During launch a folded pair of solar panels pulls 830 N along the satellite's axis at 12 g, and this part must pass that load from the panel to a grooved seat on the body, then let go by itself once a 300 N hold-down cord is cut. It mounts in a reamed 8 mm hole through the panel's 10 mm aluminium frame, whose outer skin adds 0.5 mm with an 8.2 mm hole. The groove lies across the load; its mouth is 4.75 mm from that skin and 10.1 mm wide, its flanks lean 15 degrees and it is 7 mm deep. Six are needed a year, running dry in vacuum.

The groove's 15 degree flanks set the nose: a cone of the same angle, 10 mm across at its base. Sideways load tries to lift it with 830 × tan 15° = 222 N, which the hold-down cord has to overcome. With a dry film of molybdenum disulphide the friction stays well below tan 15° = 0.27, so the cone can't jam.

A plain neck 4.7 mm long bridges the gap to the seat. The nose is 6 mm long, so it bears on the flanks and not on the groove's floor. Its 10 mm collar rests on the skin, and a shank of 7.96 × 10 mm is bonded into the frame.

The load acts about 8 mm from the frame: 830 × 8 / 49.5 = 134 MPa in the shank, a little over half the yield of stainless 303. All of it is round, so it is turned from bar, with 0.5 mm chamfers at tip and shank to lead it in.

The part in OpenSCAD (millimetres):

```openscad
// Launch cone.

$fn = 96;

LEAD_IN = 0.5;
LOCK_D = 10;
LOCK_NECK = 4.7;
LOCK_H = 6;
LOCK_FLANK = 15;
LOCK_SHANK = [7.96, 10];

LOCK_TIP = LOCK_NECK + LOCK_H;
LOCK_TIP_R = LOCK_D / 2 - (LOCK_H - LEAD_IN) * tan(LOCK_FLANK);
LOCK_STEM = [
    [LOCK_SHANK[0] / 2 - LEAD_IN, -LOCK_SHANK[1]],
    [LOCK_SHANK[0] / 2, LEAD_IN - LOCK_SHANK[1]],
    [LOCK_SHANK[0] / 2, 0],
    [LOCK_D / 2, 0]
];
LOCK_NOSE = [
    [LOCK_D / 2, LOCK_NECK],
    [LOCK_TIP_R, LOCK_TIP - LEAD_IN],
    [LOCK_TIP_R - LEAD_IN, LOCK_TIP]
];

// Revolves an outline of [radius, height] about z.
module turn(outline) {
    rotate_extrude()
        polygon(outline);
}

turn(concat([[0, -LOCK_SHANK[1]]], LOCK_STEM, LOCK_NOSE, [[0, LOCK_TIP]]));
```
